- Closes the open end of a robot's shoulder hub, so that crumbs and wiping water stay off the gearbox's end.
- Datum: the gearbox's end face, on the drive axis.
- It lies on that face inside a round opening of 95 mm, whose rim stands 3 mm above the face. Nothing may stand proud of the rim, as a cloth is drawn across it.
- The gearbox offers two M4 threads, 6 mm deep, opposite each other on an 80 mm circle.
- It turns with the arm and carries no load.
- It comes off whenever the gearbox is inspected.
- 120 a year.

This is a flat disc with two holes, so I cut it by laser from 2.5 mm 5052 sheet, which sets the disc 0.5 mm below the rim. Sheet of 3 mm would fill the recess with nothing to spare: it can run about 0.1 mm thick, and the disc would then stand that far proud of the rim, or further where the recess is shallow. With 2.5 mm, sheet that runs as thick leaves 0.4 mm for a shallow recess, and there is still 0.25 mm under the countersinks. At 94.4 mm across it leaves 0.3 mm all round in the 95 mm opening: enough to drop in by hand, too little to catch a cloth. The gap isn't sealed, so some wiping water can still creep in.

Ordinary screw heads would stand proud, so both 4.5 mm holes are countersunk to 9 mm at 90°. The cone is 2.25 mm deep and leaves a short straight land below. The countersinks are made on a drill press after cutting. The disc is then tumbled and anodised black.

CAD program (CadQuery, mm):

```python
"""Hub cover."""

import cadquery as cq

CLEARANCE = {4: 4.5, 5: 5.5, 6: 6.6}
COVER_D, COVER_T, COVER_PCD, COVER_ANGLE = 94.4, 2.5, 80, 45  # 0.5 below the rim, as sheet can run thick
SUNK_HEAD = 9  # ISO 10642 M4

cover = (
    cq.Workplane("XY")
    .circle(COVER_D / 2)
    .extrude(COVER_T)
    .faces(">Z")
    .workplane()
    .polarArray(COVER_PCD / 2, COVER_ANGLE, 360, 2)
    .cskHole(CLEARANCE[4], SUNK_HEAD, 90)
)

result = cover
```
